This part closes a folding propeller from above. It rests on two posts of the hub, each reaching from 6.5 to 22 mm from the rotor axis and 42 mm wide, and four M6 × 45 screws on a 34 mm circle pass through it and 27.7 mm of hub into threads 14 mm deep; at 46 mm either side of the axis it holds the upper ends of two 10 mm blade pins, each with a washer and M8 nut on top and a 20 mm wave washer pressing from below. Half of each blade's 5.8 kN pull comes into it at 2,750 rpm, in rain and dust, and 800 are made a year.

Each pin brings 2.9 kN. In an 8 mm plate that is 36 MPa on the side of a 10 mm hole, light work for 7075-T6, which also stays stiff against the blades' bending. The pin holes are reamed, because play there would let the blades rattle and shift the balance.

The outline is a slot shape, 134 by 42 mm, centred on the two pins, so 16 mm of metal lies outside each hole.

A pocket 56 by 37 mm and 3 mm deep sinks the screw heads by half and takes off 16 g. It leaves 5 mm under the heads, so a 45 mm screw enters its thread by 12.3 mm instead of 9.3. The pocket stops 28 mm from the axis, well short of the pins, where the plate keeps its full thickness. It is milled from plate, all from the top, and then faced to thickness.

CAD program (build123d, mm):

```python
"""Prop clamp."""

import math
from typing import NamedTuple
from build123d import *

HUB_CIRCLE = 34
HUB_W = 42
CLAMP_T = 8
BLADE_AT = 46
BLADE_PIN_D = 10
PITCH = {3: 0.5, 4: 0.7, 5: 0.8, 6: 1, 8: 1.25, 10: 1.5, 12: 1.75}
CLEARANCE = {3: 3.4, 4: 4.5, 5: 5.5, 6: 6.6, 8: 9, 10: 11, 12: 13}
DOWN = (0, 0, -1)
STANDING = (Align.CENTER, Align.CENTER, Align.MIN)
HANGING = (Align.CENTER, Align.CENTER, Align.MAX)
SIDES = (-1, 1)


def sin(degrees):
    return math.sin(math.radians(degrees))


def cos(degrees):
    return math.cos(math.radians(degrees))


def polar(radius, degrees, about=(0, 0)):
    return (about[0] + radius * cos(degrees), about[1] + radius * sin(degrees))


class Bore(NamedTuple):
    """A hole from its mouth along a way. kind: drill, ream, tap (through) or blind tap. lead: a chamfer at both ends. sink: one at the mouth."""
    at: tuple
    way: tuple
    d: float
    depth: float
    kind: str = "drill"
    lead: float = 0
    sink: float = 0


def bores(table):
    """Cuts the holes; a blind tapped one is drilled three pitches deeper than its thread."""
    for hole in table:
        with Locations(Plane(hole.at, z_dir=hole.way)):
            Cylinder(hole.d / 2, hole.depth, align=STANDING, mode=Mode.SUBTRACT)
            if chamfered := hole.lead or hole.sink:
                Cone(hole.d / 2 + chamfered, hole.d / 2, chamfered, align=STANDING, mode=Mode.SUBTRACT)
            if hole.lead:
                with Locations((0, 0, hole.depth)):
                    Cone(hole.d / 2, hole.d / 2 + hole.lead, hole.lead, align=HANGING, mode=Mode.SUBTRACT)
            if hole.kind == "blind tap":
                Cylinder(round(hole.d - PITCH[hole.d], 1) / 2, hole.depth + 3 * PITCH[hole.d], align=STANDING, mode=Mode.SUBTRACT)


HUB_SCREWS = [polar(HUB_CIRCLE / 2, 45 + 90 * k) for k in range(4)]
BLADE_PIVOTS = [(s * BLADE_AT, 0) for s in SIDES]
CLAMP_POCKET = 3
CLAMP_HOLES = [*(Bore((x, y, CLAMP_T), DOWN, CLEARANCE[6], CLAMP_T) for x, y in HUB_SCREWS), *(Bore((x, y, CLAMP_T), DOWN, BLADE_PIN_D, CLAMP_T, "ream") for x, y in BLADE_PIVOTS)]

with BuildPart() as clamp:
    with BuildSketch():
        SlotCenterToCenter(2 * BLADE_AT, HUB_W)
    extrude(amount=CLAMP_T)
    with BuildSketch(Plane.XY.offset(CLAMP_T)):
        RectangleRounded(56, HUB_W - 5, 6)
    extrude(amount=-CLAMP_POCKET, mode=Mode.SUBTRACT)
    bores(CLAMP_HOLES)

result = clamp.part
```
